Needed: the rear half of a magnetic piston for a 20 mm air cylinder, 10,000 a year. Its datum is the shoulder behind which the rear rubber stop sits, x = 0, forward positive.

- Rod: 6.5 mm neck, with a shoulder at x = 13.2 and a groove, 5.5 mm root, from x = -2.7 to -1.6
- Cord seal on the neck at x = 1.1 to 2.4
- Rubber stop: 15 mm across, 9.55 mm hole, 2 mm thick, with a small inner bead
- Hub enters a 10.3 mm hollow in the end cover
- Bought piston seal 20 x 14 x 2.2, centred at x = 5.8
- Rubber ring magnet 19 x 12 x 4, from x = 9.3, clamped by a front half that meets this one at x = 13.2
- Slides in a hard-anodised 20 mm bore, greased once
- Stop blow 800 N, shared with the front half; it must never come loose from the rod

The rod's groove invites a swaged joint, which needs no thread or locking. That decides the alloy: 6061-T4, whose softer temper lets a thin lip flow. The piece is turned in two set-ups.

The lip has a 0.9 mm wall and is 1.3 mm long, more than the 1.1 mm groove, so it still covers the groove when lengths vary. If this lip took the whole blow alone, its 9.1 mm² of groove face would see 88 MPa.

A 7 mm land, 19.9 mm across, guides the piston, with the seal groove in its middle. Ahead of it a 12.2 mm spigot stretches the magnet by 0.2 mm. The spigot is 3.9 mm long, so the front half nips the 4 mm magnet by 0.1 mm. The 9.8 mm hub has a shallow groove for the rubber stop's bead.

The model, in CadQuery:

```python
"""Piston 20."""

import cadquery as cq

bore = 20
rod_d = 8
land_length, bumper_d = 7, 15
seal_root_d, seal_groove = 14, 2.5  # the groove of a stock 20 x 14 pneumatic piston seal
magnet_hole = 12
EDGE = 0.3  # broken edges and lead-ins
POCKET_X = 5.9
ROD_LEAD = 0.5
NECK_STEP = 0.75
LAND_X, PISTON_PLAY = 10.2, 0.1
HUB_WALL = 0.9
HUB_LENGTH = 1.6
LIP_LENGTH, LIP_GROOVE, LIP_DEPTH, LIP_TIP = 1.3, 1.1, 0.5, 0.2  # each lip reaches past its groove in the rod, and is swaged into it
BUMPER_T = 2
BEAD_HEIGHT = 0.2
BEAD_GROOVE = 0.7
BUMPER_BACKING = 0.5  # on diameter: the step behind it is so much larger
MAGNET_T, MAGNET_GRIP, MAGNET_NIP = 4, 0.2, 0.1  # the rubber magnet is stretched onto its seat and nipped by the holder
PISTON_X = POCKET_X + BUMPER_T  # the shoulder under the rear bumper

hub_d = rod_d + 2 * HUB_WALL
neck_d = rod_d - 2 * NECK_STEP
step_d = bumper_d + BUMPER_BACKING
magnet_seat_d = magnet_hole + MAGNET_GRIP
land_d = bore - PISTON_PLAY
piston_seal_x = LAND_X + land_length / 2
magnet_x = LAND_X + land_length
butt_x = magnet_x + MAGNET_T - MAGNET_NIP  # where the piston meets the rod's shoulder and the magnet holder


def turned(points):
    """A round piece about the x axis, from the corners (x, diameter) of half its section."""
    return (
        cq.Workplane("XY")
        .polyline([(x, d / 2) for x, d in points])
        .close()
        .revolve(360, (0, 0, 0), (1, 0, 0))
    )


land, magnet, butt = (x - PISTON_X for x in (LAND_X, magnet_x, butt_x))
groove, bead_d = (BUMPER_T - BEAD_GROOVE) / 2, hub_d - 2 * BEAD_HEIGHT

body = turned([
    (-HUB_LENGTH, neck_d), (-HUB_LENGTH, hub_d),
    (-groove - BEAD_GROOVE, hub_d), (-groove - BEAD_GROOVE, bead_d), (-groove, bead_d), (-groove, hub_d),
    (0, hub_d), (0, step_d), (land, step_d),
    (land, land_d - 2 * EDGE), (land + EDGE, land_d), (magnet - EDGE, land_d), (magnet, land_d - 2 * EDGE),
    (magnet, magnet_seat_d), (butt - EDGE, magnet_seat_d), (butt, magnet_seat_d - 2 * EDGE),
    (butt, neck_d + 2 * EDGE), (butt - ROD_LEAD, neck_d),
])

# the bead fills the groove into its corners
lip_d, root_d = neck_d + 2 * HUB_WALL, neck_d - 2 * LIP_DEPTH
lip = turned([
    (-HUB_LENGTH, lip_d), (-HUB_LENGTH - LIP_LENGTH, neck_d + 2 * LIP_TIP), (-HUB_LENGTH - LIP_LENGTH, neck_d),
    (-HUB_LENGTH - LIP_GROOVE, neck_d), (-HUB_LENGTH - LIP_GROOVE, root_d), (-HUB_LENGTH, root_d),
])

half = seal_groove / 2
seal_ring = turned([
    (-half, bore), (-half, seal_root_d), (half, seal_root_d), (half, bore),
]).translate((piston_seal_x - PISTON_X, 0, 0))

result = body.union(lip).cut(seal_ring)
```
